Two walls of a folded sheet duct meet at a bend of 25°, with a wedge-shaped opening between them. This part closes the wedge from inside and keeps both walls upright.

Distances run along each wall from the bend; heights count from the roof's outer face (mm).
- Walls: 0.75 polycarbonate sheet, flat from height 1.5 up to the board at 75.
- Long wall: its edge slants from 2 off the bend at height 1.5 to 36.3 at height 75. It keeps full height only as far as 47.
- Short wall: its edge stands square, 2 off the bend. It is 67 long.
- A heat sink stands 1.75 inside the short wall.
- 100 Pa pushes outward, with up to 0.75 N on the long wall and 0.5 N on the short one.
- Air at 60 °C; UL 94 V-0.
- Each joint needs a lap of 8 or more.

Needed: 20,000 a year.

A strip with one 25° fold does both jobs. Joined to two walls at an angle, it lets neither turn about its roof fold without stretching it. It is die-cut from 0.75 mm V-0 polycarbonate, the walls' own plastic, so it can be ultrasonically spot-welded to them. One thickness leaves 1 mm to the heat sink.

It runs from height 1.5, where the walls become flat, to 75, so the wedge is shut down to the board. The long leg is 45 mm: it passes the slanting edge by 8.7 mm at the board and stays within the wall's tall stretch. The short leg is 14 mm and laps the square wall by 12 mm.

Each leg takes two weld patches of about 30 x 8 mm, one above the other. On the long leg they are centred 39 mm from the bend, which keeps their dents nearly 2 mm clear of the slanting edge. The dents are 0.25 mm deep, a third of the sheet.

The part in CadQuery (millimetres):

```python
"""Left splice."""

from math import radians, tan
import cadquery as cq

T = 0.75  # thickness
R = T
BEND = R + T  # a wall's flat begins this high, and its outer face lies this far out
CORNER = 1.5
LID_HEIGHT, LID_PLAY = 77, 2
LEFT_SLANT = 25
TALL = LID_HEIGHT - LID_PLAY  # the tall walls stand on the board; the roof lies between heat sinks and lid
SHORT_LEG, SHORT_WELD = 14, 8
LEFT_LEG, LEFT_WELD, LEFT_WELD_HEIGHTS = 45, 39, (20, 54)  # the welds keep clear of the cut-back edge
DENT_COUNT, DENT_D = (8, 3), 1.6
SHORT_TIP = (4, 3)  # pitches: the short horn works across the duct
DENT_DEPTH, DENT_TAPER = 0.25, 45


def panel(kink, end, corners):
    """A flat stretch of sheet from the kink to its end, with the end's corners rounded."""
    return (
        cq.Workplane("ZX")
        .polyline([(BEND, kink), (TALL, kink), (TALL, end), (BEND, end)])
        .close()
        .extrude(T)
        .edges("|Y")
        .edges(corners)
        .fillet(CORNER)
    )


def dents(along, z):
    """What the weld tip presses into the face toward the duct, a patch around the centre."""
    return (
        cq.Workplane("ZX")
        .center(z, along)
        .rarray(*SHORT_TIP, *DENT_COUNT)
        .circle(DENT_D / 2)
        .extrude(DENT_DEPTH, taper=DENT_TAPER)
    )


def setback(slant):
    """From a kink to where the splice's fold begins."""
    return BEND * tan(radians(slant / 2))


root = setback(LEFT_SLANT)

long_wall = panel(-root, -LEFT_LEG, "<X")
short_wall = panel(root, SHORT_LEG, ">X")
for z in LEFT_WELD_HEIGHTS:
    long_wall = long_wall.cut(dents(-LEFT_WELD, z))
    short_wall = short_wall.cut(dents(SHORT_WELD, z))

fold = (
    cq.Workplane("YZ", origin=(-root, 0, 0))
    .polyline([(0, BEND), (T, BEND), (T, TALL), (0, TALL)])
    .close()
    .revolve(LEFT_SLANT, (BEND, 0, 0), (BEND, 1, 0))
)

result = long_wall.union(fold).union(short_wall.rotate((0, 0, 0), (0, 0, 1), LEFT_SLANT))
```
